When a scrubbing robot lifts its trailing squeegee, the squeegee may rise fully only when it points straight back; swung aside, it must be held down and led to the middle. The datum is the upright swing axis and the floor. A lifting link 46 mm wide pivots 30 mm behind the axis at 94 mm height and slopes 14.5° down at work and 5° up when raised, swinging 30° each way; about 97 mm behind the axis it can press up with 480 N. A spring turns the lifted squeegee toward the middle, with about 1.3 N·m at full swing. The part hangs from a steel tray whose flat underside is at 157 mm and ends 27 mm behind the axis. It must clear a 56 mm round flange on that axis, a lift rope 57 mm behind it and a 38 mm hose rising 93 mm behind it, and hold two rear-facing and two downward sensors that snap into 18 mm holes. The place is wet; 300 are made yearly.

A fixed ramp needs no motor of its own: the spring turns the lifted link inward, and the horns hold it down until it is near the middle and finish the centring. The lift's own pull can't do it from full swing. Near the tips the ramps rise only 5 mm in 38 mm, and the link's own slope cancels that: at 30° of swing as at 20° it meets the horns when it slopes 12° down, so turning inward lets it rise no further. The 480 N therefore doesn't turn it, and the spring's 10 N stand against 96 N of friction at 0.2: it sticks. The lift must therefore pause with the squeegee just off the floor, before the link meets the horns at about 5 mm of lift, until the spring has turned it. It stops by itself only at the ends of its stroke, so it needs a switch for this pause. I make it from one 4 mm mild steel sheet, laser cut, bent, welded under the tray and powder coated.

Two horns are bent down from a flat plate. The gap between them is 48 mm, which leaves the link 1 mm a side and the hose 5 mm. Their lower edges fall from 104 mm height at the gap to 83 mm at the tips, so a link that the spring has turned most of the way meets a slope that leads inward.

The plate is bent most where it leaves the tray, about 58 mm wide on each side. There one horn's load gives 480 N × 70 mm = 33.6 N·m; over 58 × 4² / 6 = 155 mm³ that is 217 MPa if the other side takes none of it. S235 yields at 235 MPa, so the margin is small.

A recess 64 mm wide clears the flange. The horns' upright faces look backward and the plate looks down, so both pairs of sensors snap straight into 18.2 mm holes.

The model, in CadQuery:

```python
"""Centring fork. Two horns beside the suction hose. Their lower edges are ramps that keep a swung squeegee down, clear of the machine's body, and lead it to the middle; they also carry the rear sensors.
x points to the right, y forward and z up from the floor; the swing axis stands at x = 0, y = -98."""

import math
import cadquery as cq

SIDES = (-1, 1)
TRAY_T = 5
TRAY_Z = 162
TRAY_UNDER = TRAY_Z - TRAY_T
SWING_Y = -98
FORK_T, FORK_Y, FORK_HALF, FORK_GAP, FORK_MOUTH, FORK_KNEE, FORK_Z = 4, -193, 92, 24, 31, 54, (104, 94.5, 88, 83)  # heights of a horn's lower edge at the gap, the mouth, the knee and the tip
REAR_SONAR_AT, REAR_CLIFF_AT = (46, 124), (116, -172)
ROPE_Y = -155


def outline(corners):
    """A flat face through corners (u, v) or (u, v, radius)."""
    points = [c[:2] for c in corners]
    sketch = cq.Sketch().polygon([*points, points[0]])
    for u, v, *r in corners:
        if r:
            sketch = sketch.reset().vertices(cq.selectors.NearestToPointSelector((u, v, 0))).fillet(r[0])
    return sketch.reset()


def both(corners):
    """The right half of an outline, completed by its mirror image."""
    return [*corners, *((-c[0], *c[1:]) for c in corners[::-1] if c[0])]


def bend(y, z, length, t, r):
    """A quarter bend in sheet t thick, inner radius r. It leaves the flat at a point of the inner face, heading backward, and turns down."""
    k, outer, z = math.sqrt(0.5), r + t, z - r
    return (
        cq.Workplane("YZ", origin=(FORK_GAP, 0, 0))
        .moveTo(y, z + r)
        .threePointArc((y - r * k, z + r * k), (y - r, z))
        .lineTo(y - outer, z)
        .threePointArc((y - outer * k, z + outer * k), (y, z + outer))
        .close()
        .extrude(length)
    )


root, under, arm, (x, y) = FORK_Y + FORK_T, TRAY_UNDER - FORK_T, 32, REAR_CLIFF_AT

plate = (
    cq.Workplane("XY", origin=(0, 0, under))
    .placeSketch(outline(both([
        (FORK_GAP, ROPE_Y + 9, 6), (FORK_GAP, root), (FORK_HALF, root), (FORK_HALF, root + 3),
        (x + 16, root + 3, 8), (x + 16, y + 16, 8), (FORK_HALF - 4, y + 16, 6), (FORK_HALF - 4, SWING_Y - 4, 6),
        (arm, SWING_Y - 4, 6), (arm, SWING_Y - arm, 12),
    ])))
    .extrude(FORK_T)
)

horn = (
    cq.Workplane("XZ", origin=(0, FORK_Y, 0))
    .placeSketch(outline([
        (FORK_GAP, under - FORK_T), (FORK_GAP, FORK_Z[0], 5), (FORK_MOUTH, FORK_Z[1], 10),
        (FORK_KNEE, FORK_Z[2], 30), (FORK_HALF, FORK_Z[3], 3), (FORK_HALF, under - FORK_T),
    ]))
    .extrude(FORK_T)
    .union(bend(root, under, FORK_HALF - FORK_GAP, FORK_T, FORK_T))
)

rear_sonars = (
    cq.Workplane("XZ", origin=(0, FORK_Y, 0))
    .pushPoints([(s * REAR_SONAR_AT[0], REAR_SONAR_AT[1]) for s in SIDES])
    .circle(18.2 / 2)
    .extrude(FORK_T)
)
rear_cliffs = (
    cq.Workplane("XY", origin=(0, 0, under))
    .pushPoints([(s * REAR_CLIFF_AT[0], REAR_CLIFF_AT[1]) for s in SIDES])
    .circle(18.2 / 2)
    .extrude(FORK_T)
)

result = plate.union(horn).union(horn.mirror("YZ")).cut(rear_sonars).cut(rear_cliffs)
```
